Three lanes are needed for sorted workpieces: cylinders 30 mm across and 20 high, in plastic and steel. Each lane should hold at least two, and students pick them out by hand.

The lanes rest on a bar whose face slopes at 30 degrees and has two M4 threads 72 apart. Datum: midway between these threads, on that face.

- A carriage brings workpieces to -36, 0 and 36 across, within about 1 mm, and pushes them off its deck. The deck's top edge passes 35 up the slope and 8.3 above the bar's face, its lower edge 33.3 up and 5.4 above.
- A light barrier stands 57 to the left and looks across just above the lanes, 26 up the slope at its own end and about 20 at the other. A reflector is 62 to the right.

Workpieces must slide down by themselves. A hand may lean on the lower edge with 100 N. 150 a year, and no moulds.

Steel on bare aluminium can stick near the 0.58 friction limit of a 30 degree slope, so the surface matters as much as the shape. I mill the chute from 6061-T6 plate and anodise it.

The block is 112 x 95 x 15. Lanes 32 wide at a pitch of 36 leave 4 mm walls. They are 8 deep, so 12 mm of each workpiece stands out for the fingers. The lower ends are half rounds, which a cutter leaves anyway. From there up, three workpieces fit in a row.

The top 5 mm of each lane flares to 34, which forgives 2 mm of error. The chute's upper end stops 1 mm short of the deck's lower edge, and the lane's floor lies 1.3 below the deck's top edge, so nothing catches.

Two countersunk screws sit in the outer lanes' floors, out of the workpieces' way. The 7 mm floor sees about 6 MPa from a leaning hand. The left wall has a shallow notch before the light barrier. The piece is tumbled to blunt its rims.

CAD program (FreeCAD, mm):

```python
"""Chute. The origin is the middle of the lower end's top edge, with y up the slope; the brief's datum lies at (0, 62.7, -15)."""

import FreeCAD as App
import Part
from FreeCAD import Vector

SIDES = (-1, 1)
CLEARANCE = {3: 3.4, 4: 4.5, 5: 5.5}
SINK = {3: 6.8, 4: 9.0}  # countersinks for ISO 10642
CHUTE_W, CHUTE_L, CHUTE_T, CHUTE_SCREW_Y = 112, 95, 15, 62.7
LANE_PITCH, LANE_W, LANE_DEPTH, LANE_END, LANE_FLARE = 36, 32, 8, 18.5, (1, 5)
LANES = (-LANE_PITCH, 0, LANE_PITCH)
CHUTE_NOTCH_YS, CHUTE_NOTCH_DEPTH = (77, 89), 4


def block(xs, ys, zs):
    corner = Vector(min(xs), min(ys), min(zs))
    return Part.makeBox(abs(xs[1] - xs[0]), abs(ys[1] - ys[0]), abs(zs[1] - zs[0]), corner)


def span(length, middle=0):
    return middle - length / 2, middle + length / 2


def mirrored(half):
    """A whole outline from its right half."""
    return half + [(-c[0], *c[1:]) for c in reversed(half)]


flare, flare_l = LANE_FLARE
chute = block(span(CHUTE_W), (0, CHUTE_L), (-CHUTE_T, 0))

points = [Vector(x, y, 0) for x, y in mirrored([(LANE_W / 2, 0), (LANE_W / 2, CHUTE_L - LANE_END - flare_l), (LANE_W / 2 + flare, CHUTE_L - LANE_END)])]
lane_end = Part.Arc(points[-1], Vector(0, -LANE_W / 2, 0), points[0]).toShape()
outline = Part.Wire([lane_end] + Part.makePolygon(points).Edges)
lane = Part.Face(outline).extrude(Vector(0, 0, -LANE_DEPTH))
for x in LANES:
    chute = chute.cut(lane.translated(Vector(x, LANE_END, 0)))

chute = chute.cut(block((-CHUTE_W / 2, LANES[0]), CHUTE_NOTCH_YS, (-CHUTE_NOTCH_DEPTH, 0)))

for side in SIDES:
    x = side * LANE_PITCH
    chute = chute.cut(Part.makeCylinder(CLEARANCE[4] / 2, CHUTE_T, Vector(x, CHUTE_SCREW_Y, -CHUTE_T)))
    # 90 degree countersink, as deep as its radius
    chute = chute.cut(Part.makeCone(SINK[4] / 2, 0, SINK[4] / 2, Vector(x, CHUTE_SCREW_Y, -LANE_DEPTH), Vector(0, 0, -1)))

result = chute.removeSplitter()
Part.show(result)
```
